A heating mat is pressed round a mug by a thin steel band. Something soft must lie between band and mat, to even out the pressure over mugs that are never quite round.

- Open, the band's inside is an arc of 57.5 mm radius over 150°. Flats of 8 mm lead from it to tighter ends of 44.5 mm radius, 85° long on the fixed side and 35° on the moving side. It is 110 mm wide.
- Mat and liner, 1.75 mm together, lie inside. An 86 mm mug, centred on the 57.5 mm arc, must still enter with at least 4 mm to spare along that arc.
- Pressure on the mug: about 130 kPa, as a clamp draws the band's moving edge towards the fixed one with 600 N. The cushion gives by some 2 mm.
- The mat reaches 200 °C. Band and mat are bonded on with silicone adhesive.
- A thermal fuse on the mat, 6 mm wide, 13 mm long round the arc and 4.5 mm high, sits 43 mm from the middle of the width, 10° from the arc's lowest point towards the moving edge. It must not be squeezed or touch the band.
- 3,000 a year, plus spares.

At 200 °C most foams melt or crumble. Closed-cell silicone sponge is good to 230 °C, and silicone adhesive bonds to it.

The mug's way in limits the thickness: 57.5 - 43 - 1.75 - 4 leaves 8.75 mm. Sheet of 8 mm fits. The clamp's 600 N pulls in the band and presses on the mug with 600 / (43 x 110) = 0.127 N/mm², about 130 kPa. So the sponge must be a firm grade, which takes about 130 kPa when squeezed by a quarter, the 2 mm asked for. A medium grade, 70 kPa at a quarter, would give by some 3 mm and leave the fuse hardly any air. A 4 mm sheet would be crushed to half for the same give.

The sponge bends easily, so it needs no mould. It is die cut flat, 110 mm wide and about 245 mm long at mid-thickness, and laid into the curve when the layers are bonded. It ends 1.5 mm short of the band's flanges.

A window right through the sheet, 8 mm wide and 18° long, gives the fuse 1 mm or more on every side. As the fuse is 4.5 mm high, 3.5 mm of air stays between it and the band, and still 1.5 mm when the sponge is squeezed.

The model, in FreeCAD:

```python
"""Cushion. Closed-cell silicone sponge, firm grade: about 130 kPa squeezes it by a quarter of its thickness, 2 mm."""

from math import asin, cos, degrees, radians, sin
import FreeCAD as App
import Part
from FreeCAD import Vector

BAR = 12
HEATER_BAR = 205
CLAMP_BAR_Z = 90
SEAT_Z, RISE = CLAMP_BAR_Z + BAR / 2, 30
AXIS_Z = SEAT_Z + RISE
PIVOT_X = -18
CRANK, LINK_L, OVER = 19, 40, 3  # the open clamp's crank, its link and the crank's degrees past dead centre: they place the band's moving flange
PLUNGER_NOSE = 82
KNURL = (12, 16)
ELBOW = (PIVOT_X - CRANK * cos(radians(OVER)), AXIS_Z - CRANK * sin(radians(OVER)))
LINK_TILT = degrees(asin((AXIS_Z - ELBOW[1]) / LINK_L))
PLUNGER_X = ELBOW[0] + LINK_L * cos(radians(LINK_TILT))
NOSE_X = PLUNGER_X + PLUNGER_NOSE
MOVING_X = NOSE_X + KNURL[1] + BAR / 2
HEATER, BAND_R, BAND_T, HEATER_L = (158, 80), 58, 0.5, 110
WRAP = (-35, -185)  # the band's main arc runs between these angles, from the fixed side round the bottom
BAND_FLAT, SHOULDER_R = 8, 45  # from each end of it a flat and a tighter arc lead up to the flange
BAND_SET = (50, 40)  # the bends of the fixed and the moving flange, in degrees
CUSHION_T = 8
PAD_GAP = 1.5
CUT_OUT_ANGLE = -100
CUT_OUT_ARC = 18
CUT_OUT_Y = (39, 47)
PAD_R = BAND_R - BAND_T
FIXED_FACE, MOVING_FACE = HEATER_BAR - BAR / 2, MOVING_X + BAR / 2


def polar(radius, angle):
    return Vector(radius * cos(radians(angle)), 0, radius * sin(radians(angle)))


def heater_line(depth):
    """Points along the pad, this deep inside the band's outer face, from the fixed side round to the moving one."""
    sides = []
    for way, start, end, face in (
        (1, WRAP[0], BAND_SET[0], FIXED_FACE),
        (-1, WRAP[1], -180 - BAND_SET[1], MOVING_FACE),
    ):
        centre = polar(BAND_R - SHOULDER_R, start) + polar(BAND_FLAT, start + way * 90)
        along = polar(1, end + way * 90)
        to_corner = (face - HEATER[0] - (centre + polar(SHOULDER_R, end)).x) / along.x
        shoulder = [centre + polar(SHOULDER_R - depth, a) for a in (start, (start + end) / 2, end)]
        sides.append(shoulder + [shoulder[-1] + along * (to_corner - PAD_GAP)])
    arc = [polar(BAND_R - depth, a) for a in (WRAP[0], sum(WRAP) / 2, WRAP[1])]
    return sides[0][::-1] + arc + sides[1]


def line(start, end):
    return Part.LineSegment(start, end).toShape()


def trace(points):
    """Draw the line, shoulder, flat, main arc, flat, shoulder and line through these points."""
    edges = [line(points[0], points[1])]
    for i in (2, 5, 8):
        edges.append(Part.Arc(points[i - 1], points[i], points[i + 1]).toShape())
        edges.append(line(points[i + 1], points[i + 2]))
    return edges


def heater_layer(outer, thickness):
    """A layer of the heater whose outside has this radius in the main arc."""
    outside = heater_line(BAND_R - outer)
    inside = heater_line(BAND_R - outer + thickness)[::-1]
    edges = trace(outside) + [line(outside[-1], inside[0])]
    edges += trace(inside) + [line(inside[-1], outside[0])]
    profile = Part.Face(Part.Wire(edges))
    return profile.extrude(Vector(0, HEATER_L, 0)).translated(Vector(0, -HEATER_L / 2, 0))


def sector(outer, thickness, y0, y1, angle, arc):
    """A patch of the main arc, so many degrees wide about that angle."""
    inner = outer - thickness
    profile = Part.Face(Part.makePolygon([
        Vector(inner, y0, 0),
        Vector(outer, y0, 0),
        Vector(outer, y1, 0),
        Vector(inner, y1, 0),
        Vector(inner, y0, 0),
    ]))
    patch = profile.revolve(Vector(0, 0, 0), Vector(0, 1, 0), arc)
    return patch.rotated(Vector(0, 0, 0), Vector(0, 1, 0), -angle - arc / 2)


sheet = heater_layer(PAD_R, CUSHION_T)
window = sector(PAD_R + 1, CUSHION_T + 2, *CUT_OUT_Y, CUT_OUT_ANGLE, CUT_OUT_ARC)

result = sheet.cut(window)
Part.show(result)
```
